Toy scissors for children from three: they open and close but must cut nothing. One half lies face to face on an identical one, turned over about its long axis, so you are designing a single piece, 20,000 a year.

The pivot is bought: a post 5 mm across and 10 mm long between two heads, each 10 mm across. One head is 1.2 mm thick and must not stand proud. A wave washer, 10 mm across and 0.7 mm thick when fitted, goes under the other.

A separate finger ring, 32 mm outside, 16 mm inside and 6 mm thick, is glued to the inner face of each handle. It fills the level of the opposite half, so that the handles meet and stop the closing.

A child may force a handle outwards, in the plane of the scissors, with 70 N.

The inner edge runs from the pivot towards a point 2 mm off the centreline and 72 mm up. The tip is slender, so its 2 mm radius ends the blade sooner, about 63 mm from the pivot. Closed, the two blades stand about 3.4 mm apart where that rounding starts. Beyond the hub they never pass each other, so they don't shear. The tip and the edges of the outline are rounded.

The piece is routed from 6 mm birch plywood, to match the ring's thickness. The 10 mm post must hold two halves and the 0.7 mm washer, so each half may be 4.65 mm thick at the pivot. A 10.5 mm counterbore, 1.35 mm deep, gives that and sinks the thin head. The post turns in a 5.2 mm hole.

The ring's centre lies 55 mm below the pivot and 16 mm to the side, so the 32 mm rings touch on the centreline. The shank is 13 mm wide. At the hub, 70 N gives about 70 x 45/169 = 19 MPa, roughly half of what such plywood bears. Inside corners have 5 mm radii. The finish is varnish.

The part in CadQuery (millimetres):

```python
"""Scissor half. Blunt on purpose. The pivot is the origin, and the face at z = 0 rides on the other half."""

import math

import cadquery as cq

PLY = 6
EDGE = 1
SOFT_EDGE = 2
ROUTED_R = 5
SNUG = 0.2
RUN = 0.5
HUB_D = 24
SHANK_W = 13
BLADE_L, BLADE_GAP, BLADE_BULGE = 72, 2, 4
RING_D, RING_BORE, RING_REACH = 32, 16, 55
PIVOT_HEAD = 10
PIVOT_D = 5
PIVOT_L = 10
WAVE_GAP = 0.7
PIVOT_SEAT = PLY - (PIVOT_L - WAVE_GAP) / 2

eye = (-RING_D / 2, -RING_REACH)

blade = (
    cq.Workplane("XY")
    .moveTo(0, 0)
    .lineTo(BLADE_GAP, BLADE_L)
    .sagittaArc((HUB_D / 2, 0), BLADE_BULGE)
    .close()
    .extrude(PLY)
    .edges("|Z")
    .edges(">Y")
    .fillet(SOFT_EDGE)
)
hub = cq.Workplane("XY").circle(HUB_D / 2).extrude(PLY)
shank = (
    cq.Workplane("XY")
    .center(eye[0] / 2, eye[1] / 2)
    .slot2D(math.hypot(*eye) + SHANK_W, SHANK_W, math.degrees(math.atan2(eye[1], eye[0])))
    .extrude(PLY)
)
ring = cq.Workplane("XY").center(*eye).circle(RING_D / 2).extrude(PLY)

# Offsetting the outline out and back rounds its inner corners.
half = (
    hub.union(blade)
    .union(shank)
    .union(ring)
    .faces(">Z")
    .wires()
    .toPending()
    .offset2D(ROUTED_R)
    .offset2D(-ROUTED_R)
    .extrude(-PLY, combine=False)
    .clean()
)
half = half.faces("|Z").edges().fillet(EDGE)

half = (
    half.copyWorkplane(cq.Workplane("XY", origin=(0, 0, PLY)))
    .pushPoints([(0, 0)])
    .cboreHole(PIVOT_D + SNUG, PIVOT_HEAD + RUN, PIVOT_SEAT)
    .pushPoints([eye])
    .hole(RING_BORE)
)

result = half
```
